A boat carries 960 upright wafers through a coater, heated by radiation to 225 °C in TMA vapour and ozone, and a plate at each end joins its five combs; 480 plates are needed a year. From the middle of the plate's lower edge, the comb ends are a trapezoid 23 mm wide below, 13.7 above and 10 high, centred at height 120; two bars 14 × 10 at x ±194.9, height 120, their inner edges tilted up 25°; and two bars 10 wide at x ±98.6, from height 1 to 15. The loaded boat (15 kg) is lifted by robot pegs Ø15.5 × 7 at (±175, 60), or by four 12 mm square hoist rods, two a plate, that descend at x −126 and 74, shift 26 toward +x and rise 8 to bear at height 219; it stands on a carrier across a central rib 6 thick and 8 high, with boats at 430 pitch.

Everything the plate must do lies in one outline, so I laser-cut it from 8 mm 6061. The combs pass right through it and are welded there, so their openings set position and tilt. In openings of exactly the combs' sizes, a cut 0.1 tight would keep a bar out, so they are 0.1 larger on every side, which still holds the tilt to about 1°.

The 7 mm pegs end inside the 8 mm plate. Round holes of Ø16 would leave them 0.25 each way, which suits only a boat cooled to about 80 °C: at 225 °C the 350 between the holes grows by 350 × 0.0000236 × 205 = 1.7, or 0.85 at each peg, and the pegs of a cold jaw would not enter. The holes also rise, by 60 × 0.0000236 × 205 = 0.29. So they are level slots 18 long and 17 high, which leave a peg 1.25 to each side and 0.75 above and below in a cold boat, and at 225 °C still 1.25 - 0.85 = 0.4 and 0.75 - 0.29 = 0.46 on the tighter sides. The hoist slots are 16 wide and run down, across and up: a rod in its seat must drop 8 before it can slip out. The metal over a seat is 7 high and held at one end only. A quarter of the boat, 15 × 9.81 / 4 = 37 N, acts 8 from its root and gives about 4.5 MPa.

The lower notch narrows from 26 to 6.8, which leads a boat set down up to 10 off centre onto its rib. It is 9 deep, so the plate stands on the carrier and not on the rib. Hard anodising makes the aluminium take up radiant heat well.

The part in build123d (millimetres):

```python
"""Boat end plate."""

import functools
import math
from build123d import *

BOTH = (-1, 1)
CUT = Mode.SUBTRACT
WAFER = 182  # M10
SLOT_DEPTH = 4
BOAT_WIDTH = 420
BOAT_HEIGHT = 226
BOAT_PLATE = 8
COMB_DEPTH, COMB_THICK, MIDDLE_COMB_DEPTH = 14, 10, 23
COMB_PLAY = 0.1  # on every side of a comb in its opening
COMB_TILT = 25  # the slots beside the wafers lean open: their bevels catch an entering wafer, and their bottoms centre it
TILT_SIN, TILT_COS = math.sin(math.radians(COMB_TILT)), math.cos(math.radians(COMB_TILT))
WAFER_PLAY, WAFER_FOOT = 1, 11
WAFER_X = MIDDLE_COMB_DEPTH / 2 - SLOT_DEPTH / TILT_COS + (WAFER + WAFER_PLAY) / 2
SIDE_COMB_X = WAFER_X + (WAFER + WAFER_PLAY) / 2 + (COMB_DEPTH / 2 - SLOT_DEPTH) * TILT_COS + COMB_THICK / 2 * TILT_SIN
SIDE_COMB_Z, FOOT_COMB_Z = 120, WAFER_FOOT + SLOT_DEPTH - COMB_DEPTH / 2
GRIP_X, GRIP_Z, GRIP_SLOT = 175, 60, (18, 17, 8)  # length, height and corners: in a hot boat the slots move out and up
BAYONET_X, BAYONET_Z, BAYONET_SLOT, BAYONET_SEAT, BAYONET_SHIFT = 100, 211, 16, 8, 26
BOAT_RIB, BOAT_NOTCH = (6, 8, 36), (26, 9)
AL6061 = "aluminium 6061-T6"
HARD_ANODISED = "dark grey anodised aluminium"
PIECES = {}


def listed(entry):
    def mark(make):
        make = functools.cache(make)
        folder = make.__name__.removeprefix("make_")
        make.piece = folder.replace("_", " ").capitalize()
        PIECES[make.piece] = entry if "bought" in entry else {"folder": folder, **entry}
        return make
    return mark


def made(material, finish, **more):
    return listed({"material": material, "finish": finish, **more})


def middle_comb_section(play=0):
    """The comb's corners, or those of an opening with this play on every side."""
    foot, z = MIDDLE_COMB_DEPTH / 2 + play * (1 + TILT_SIN) / TILT_COS, COMB_THICK / 2 + play
    top = foot - 2 * z * TILT_SIN / TILT_COS
    return [(-foot, -z), (foot, -z), (top, z), (-top, z)]


@made(AL6061, HARD_ANODISED)
def make_boat_end_plate():
    notch, (mouth, depth), root = BAYONET_SLOT, BOAT_NOTCH, BOAT_RIB[0] / 2 + 0.4
    with BuildPart() as end:
        with BuildSketch():
            RectangleRounded(BOAT_WIDTH, BOAT_HEIGHT, 6, align=(Align.CENTER, Align.MIN))
            with Locations((0, SIDE_COMB_Z)):
                Polygon(*middle_comb_section(COMB_PLAY), align=None, mode=CUT)
            for k in BOTH:
                with Locations((k * SIDE_COMB_X, SIDE_COMB_Z)):
                    Rectangle(COMB_DEPTH + 2 * COMB_PLAY, COMB_THICK + 2 * COMB_PLAY, -k * COMB_TILT, mode=CUT)
                with Locations((k * WAFER_X, 0)):  # the foot combs lie close over the carrier, so that no gas passes under the wafers
                    Rectangle(COMB_THICK + 2 * COMB_PLAY, 2 * (FOOT_COMB_Z + COMB_PLAY) + COMB_DEPTH, mode=CUT)
                with Locations((k * GRIP_X, GRIP_Z)):  # for the pegs of the robot's jaws
                    RectangleRounded(*GRIP_SLOT, mode=CUT)
                with Locations((k * BAYONET_X - BAYONET_SHIFT / 2, BAYONET_Z - BAYONET_SEAT)):  # bayonet: a hoist's rod goes down, across, and up into its seat
                    RectangleRounded(BAYONET_SHIFT + notch, notch, 1.5, mode=CUT)
                with Locations((k * BAYONET_X - BAYONET_SHIFT, BOAT_HEIGHT)):
                    Rectangle(notch, 2 * (BOAT_HEIGHT - BAYONET_Z + BAYONET_SEAT), mode=CUT)
                with Locations((k * BAYONET_X, BAYONET_Z)):
                    RectangleRounded(notch, notch, 1.5, mode=CUT)
            Polygon((-mouth / 2, 0), (mouth / 2, 0), (root, BOAT_RIB[1] - 1), (root, depth), (-root, depth), (-root, BOAT_RIB[1] - 1), align=None, mode=CUT)
        extrude(amount=BOAT_PLATE / 2, both=True)
    return end.part


result = make_boat_end_plate()
```
